We need the nose fairing for a small aircraft fired nose first from a 152 mm tube; ten are made a year. Its datum is the top of a round plate, 140 mm across, with three 3.4 mm holes for M3 screws from below (at 60°, 180° and 300°) and two 4.1 mm locating holes (at 0° and 120°), all on a 63 mm radius. A battery of 47 by 46 mm with 5 mm corners stands on the axis and reaches 118.8 mm above the datum; it may be 2 mm oversize and swell by a twentieth across, and is steadied at its head by a foam ring 8 mm high and 4 mm thick as fitted, and by a 40 mm foam disc squeezed to 5.8 mm on top. Three 1.2 mm wire ropes with swaged stops, 5 mm across and 3 mm long, lift the aircraft by this part, and one may pull 390 N upward. It may stand up to 160 mm high.

The shell has to clear a square battery, streamline the front and carry a rope load, all in one piece. At ten a year, printed PA12 does that without a mould, inner ribs included.

The outside is half an ellipsoid, 138 mm across and 141 mm high, with a wall of 1.8 mm at the rim and the tip and 1.7 mm at its thinnest between them. At the battery's top the inside radius is 35 mm, and the battery's corners lie at 31 mm. Four 2 mm ribs carry a band for the foam ring and a seat for the disc at 124.6 mm. The ribs stand 2.5 mm clear of the battery, for an oversize pack that swells: that takes 2.2 mm a side.

The ropes pass through three 12 mm bosses on a 24 mm radius, so their stops lie outside the foam disc. Each stop bears from inside on 16.5 mm², so 390 N gives 24 MPa.

At the rim, bosses hold three threaded inserts in 4 mm holes. Two 3.6 mm pegs find the plate's holes before the screws go in.

CAD program (CadQuery, mm):

```python
"""Nose."""

from math import cos, radians, sin
import cadquery as cq

INSERT_D, INSERT_L = 4, 6
LEAD_IN = 0.4  # chamfer on the pegs' ends
PRINT_PLAY = 0.3  # a side, wherever a printed pocket takes another piece
FIN_SWING = 40
LENGTH, NOSE_L, NOSE_R = 790, 141, 69
PLATE_T = 4
BAYS = [24, 74, 58, 50, 24]  # gaps between the aircraft's six plates, from the nose down
NOSE_WALL, NOSE_SCREW_R, NOSE_BOSS_D, NOSE_PEG_D, NOSE_PEG_L = 1.8, 63, 9, 3.6, 3
NOSE_SCREW_AZIMUTHS, NOSE_PEG_AZIMUTHS = (60, 180, 300), (0, 120)
BRIDLE_R = 24
BRIDLE_AZIMUTHS = (15, 135, 255)
BRIDLE_HOLE_D = 2
BRIDLE_BOSS_D = 12
STOP_D = 5
STOP_SEAT = 3.5
FOOT_SOLE = -13
BATTERY, BATTERY_R, PAD_D, PAD_T, PAD_SQUEEZE = (47, 46, 138), 5, 40, 8, 2.2
BATTERY_PLAY = 2.5
COLLAR_SEAT = 4
CRADLE_WALL = 1.8
CRADLE_FLOOR = 3
RIB_T, RIB_GUIDE = 2, 20
FIN_L = LENGTH - NOSE_L - 5 * PLATE_T - sum(BAYS) + BAYS[-1] / 2  # length of the tail fins that the aircraft stands on, from pivot to ground end
FIN_Z = FIN_L * cos(radians(FIN_SWING)) - FOOT_SOLE * sin(radians(FIN_SWING))
TIP_Z = FIN_Z + LENGTH - FIN_L
TOP = {n: TIP_Z - NOSE_L - sum(BAYS[: n - 1]) - PLATE_T * (n - 1) for n in range(1, 7)}  # height of each plate's top over the ground; TOP[1] is this part's z = 0
BATTERY_Z = TOP[2] + CRADLE_FLOOR + PAD_T - PAD_SQUEEZE
RIB_Z = BATTERY_Z + BATTERY[2] + PAD_T - PAD_SQUEEZE - TOP[1]  # in the nose
BAND_Z = RIB_Z - RIB_GUIDE


def polar(radius, angle):
    return radius * cos(radians(angle)), radius * sin(radians(angle))


NOSE_SCREWS = [polar(NOSE_SCREW_R, a) for a in NOSE_SCREW_AZIMUTHS]
NOSE_PEGS = [polar(NOSE_SCREW_R, a) for a in NOSE_PEG_AZIMUTHS]
BRIDLES = [polar(BRIDLE_R, a) for a in BRIDLE_AZIMUTHS]


def round_battery(gap):
    """The battery's section, grown by a gap all round."""
    return (
        cq.Sketch()
        .rect(BATTERY[0] + 2 * gap, BATTERY[1] + 2 * gap)
        .vertices()
        .fillet(BATTERY_R + gap)
        .reset()
    )


def half_ellipsoid(radius, height):
    return (
        cq.Workplane("XZ")
        .lineTo(radius, 0)
        .ellipseArc(radius, height, 0, 90)
        .close()
        .revolve(360, (0, 0, 0), (0, 1, 0))
    )


def level(z):
    return cq.Workplane("XY", origin=(0, 0, z))


skin = half_ellipsoid(NOSE_R, NOSE_L)
room = half_ellipsoid(NOSE_R - NOSE_WALL, NOSE_L - NOSE_WALL)
inside = half_ellipsoid(NOSE_R - NOSE_WALL / 2, NOSE_L - NOSE_WALL / 2)
band, seat, way = (round_battery(gap) for gap in (COLLAR_SEAT + CRADLE_WALL, COLLAR_SEAT, BATTERY_PLAY))

# four ribs carry a band with the foam ring
fittings = (
    level(BAND_Z)
    .rect(2 * NOSE_R, RIB_T)
    .extrude(NOSE_L - BAND_Z)
    .union(level(BAND_Z).rect(RIB_T, 2 * NOSE_R).extrude(NOSE_L - BAND_Z))
    .union(level(BAND_Z).placeSketch(band).extrude(PAD_T + CRADLE_WALL))
    .cut(level(BAND_Z).placeSketch(seat).extrude(PAD_T))
    .cut(level(BAND_Z).placeSketch(way).extrude(RIB_GUIDE))
)
# seat of the foam disc
fittings = fittings.union(level(RIB_Z).circle(PAD_D / 2).extrude(RIB_T))
# bosses for the wire ropes
fittings = fittings.union(level(RIB_Z).pushPoints(BRIDLES).circle(BRIDLE_BOSS_D / 2).extrude(NOSE_L - RIB_Z))
# bosses for the inserts and pegs
boss = (
    cq.Workplane("XY")
    .center(NOSE_SCREW_R + NOSE_BOSS_D, 0)
    .slot2D(3 * NOSE_BOSS_D, NOSE_BOSS_D)
    .extrude(2 * INSERT_L)
)
for azimuth in NOSE_SCREW_AZIMUTHS + NOSE_PEG_AZIMUTHS:
    fittings = fittings.union(boss.rotate((0, 0, 0), (0, 0, 1), azimuth))
fittings = fittings.intersect(inside)

part = (
    skin.cut(room)
    .union(fittings)
    .union(cq.Workplane("XY").pushPoints(NOSE_PEGS).circle(NOSE_PEG_D / 2).extrude(-NOSE_PEG_L))
    .faces("<Z")
    .edges()
    .chamfer(LEAD_IN)
)
part = (
    part.cut(cq.Workplane("XY").pushPoints(NOSE_SCREWS).circle(INSERT_D / 2).extrude(INSERT_L + 2))
    .cut(level(RIB_Z).pushPoints(BRIDLES).circle(BRIDLE_HOLE_D / 2).extrude(NOSE_L - RIB_Z))
    .cut(level(RIB_Z).pushPoints(BRIDLES).circle(STOP_D / 2 + PRINT_PLAY).extrude(STOP_SEAT))
)

result = part
```
